On a cutting gantry, each leg ends in a joint face that carries the crossbeam. Design that face.

x runs along the rails and y outward, from the leg's centre.

- Below: a welded box leg with 10 mm walls. Its outer faces are at x = ±290, y = 170 and y = −440.
- Above: a flat seat with M12 threads at x = ±318 and y = −420, −230, −40 and 150.
- Two 10 mm dowels at x = ±318, y = 55 fix the joint once the gantry has been squared. Squaring needs 0.6 mm of shift each way.
- A cable in a 40 mm grommet passes at y = 110, at x = −170 on one leg and x = 170 on the other.
- Load: 6.5 kN down, and 5 kN along x acting 400 mm above the face.
- The face must be flat after the leg is welded.
- Quantity: 80 a year.

The screws sit 28 mm outside the leg's walls, so the plate has to overhang. I make it 680 x 650 mm, 50 mm past the walls in x. An M12 head then clears the wall by 19 mm, and the screws go in from below, outside the leg.

The blank is laser-cut from 20 mm S235 and welded on. After stress relief the top is ground by 0.5 mm, because welding pulls it out of flat, and 19.5 mm remain. The holes are drilled at 13.5 mm, which gives 0.75 mm each way for squaring. The dowel holes are drilled and reamed at 10 mm through this plate and the seat together, once the gantry is squared. Made earlier, they could stand 0.6 mm out of line, and the pins would not go in.

Tipping puts 5 × 400 / 636 = 3.1 kN on a row of four screws, under 0.8 kN each. The middle carries little, so a 400 x 520 mm window opens it. The cable passes there.

CAD program (CadQuery, mm):

```python
"""Column top plate. The top of an upper leg, with clearance holes for the crossbeam's screws. z = 0 is its underside, on the leg."""

import cadquery as cq

CLEAR = {3: 3.4, 4: 4.5, 5: 5.5, 6: 6.6, 8: 9, 10: 11, 12: 13.5, 16: 17.5, 24: 25}  # clearance holes
HEAVY = 20
SKIM = 0.5
FLANGE = HEAVY - SKIM
FRAME_PIN = (10, 30)


def pm(a, middle=0):
    return middle - a, middle + a


def grid(xs, ys):
    return [(x, y) for x in xs for y in ys]


SEAT_X, SEAT_Y = 340, (-470, 180)
SEAT_SCREWS, SEAT_PINS = grid(pm(318), (-420, -230, -40, 150)), grid(pm(318), [55])
SEAT_WINDOW = (pm(200), (-380, 140), 20)


def plate(us, vs, radius):
    return (
        cq.Workplane("XY", origin=(us[0], vs[0], 0))
        .box(us[1] - us[0], vs[1] - vs[0], FLANGE, centered=False)
        .edges("|Z")
        .fillet(radius)
    )


def drill(points, d):
    return cq.Workplane("XY").pushPoints(points).circle(d / 2).extrude(FLANGE)


hole = CLEAR[12]

seat = (
    plate(pm(SEAT_X), SEAT_Y, 5)
    .cut(plate(*SEAT_WINDOW))
    .cut(drill(SEAT_SCREWS, hole))
    .cut(drill(SEAT_PINS, FRAME_PIN[0]))
)

result = seat
```
